Guard rail panels stand side by side along a platform's edge. Where two meet, their legs must be tied so that a push on one panel is shared by the next. A pair of these parts, one on each face, does it.

- The legs are 30 mm square tubes, upright, with 15 mm between them.
- The legs may not be drilled.
- Up to 500 N passes from one leg to the other, square to the panels.
- Fitters must be able to take a panel off with hand tools.
- People lean and slide along the rail, so nothing may snag.

A year's need is 120.

Since the legs may not be drilled, the screw has to pass through the 15 mm gap between them. Two flat plates drawn together by one M6 screw then grip both legs, and come off with a hexagon key and a spanner.

Each plate is 70 x 40 x 6 mm in S235. Across both legs is 75 mm, so 70 mm bears on nearly their full width and still ends 2.5 mm inside their outer edges. The 40 mm height keeps the plates from tipping on the legs. The hole is 6.6 mm, in the middle.

When one leg is pushed, the plate bends about the screw: 500 N x 22.5 mm over the 33 mm left beside the hole is about 56 MPa. The screw's pull bends it across the gap as well: 5 kN over a span of 23 mm adds about 145 MPa, so it may be tightened no further.

Laser cutting gives the outline with 8 mm corners in one pass, and tumbling takes off the burrs.

The screw is a button-head M6 x 55, put in from the side where people lean, with its nut on the outside of the rail. Plates and legs take up 42 mm, so with the nut on the side where people lean, the screw's end would stand 13 mm out from the plate there and snag them. The round head stands only 3.3 mm proud. The model has only the plate, without screw or nut.

CAD program (build123d, mm):

```python
"""Rail clamp."""

from build123d import *

CLEAR = {3: 3.2, 4: 4.5, 5: 5.5, 6: 6.6, 8: 9, 10: 11, 12: 13.5, 16: 17.5}
RAIL_CLAMP = (70, 40, 6)


def holes(diameter, points):
    """Round holes in the sketch that is open."""
    with Locations(*points):
        Circle(diameter / 2, mode=Mode.SUBTRACT)


def plate(width, height, thickness, corner=2, pierced=()):
    """A rectangular plate on z = 0; pierced lists (diameter, points)."""
    with BuildPart() as sheet:
        with BuildSketch():
            RectangleRounded(width, height, corner) if corner else Rectangle(width, height)
            for diameter, points in pierced:
                holes(diameter, points)
        extrude(amount=thickness)
    return sheet.part


result = plate(*RAIL_CLAMP, 8, [(CLEAR[6], [(0, 0)])])
```
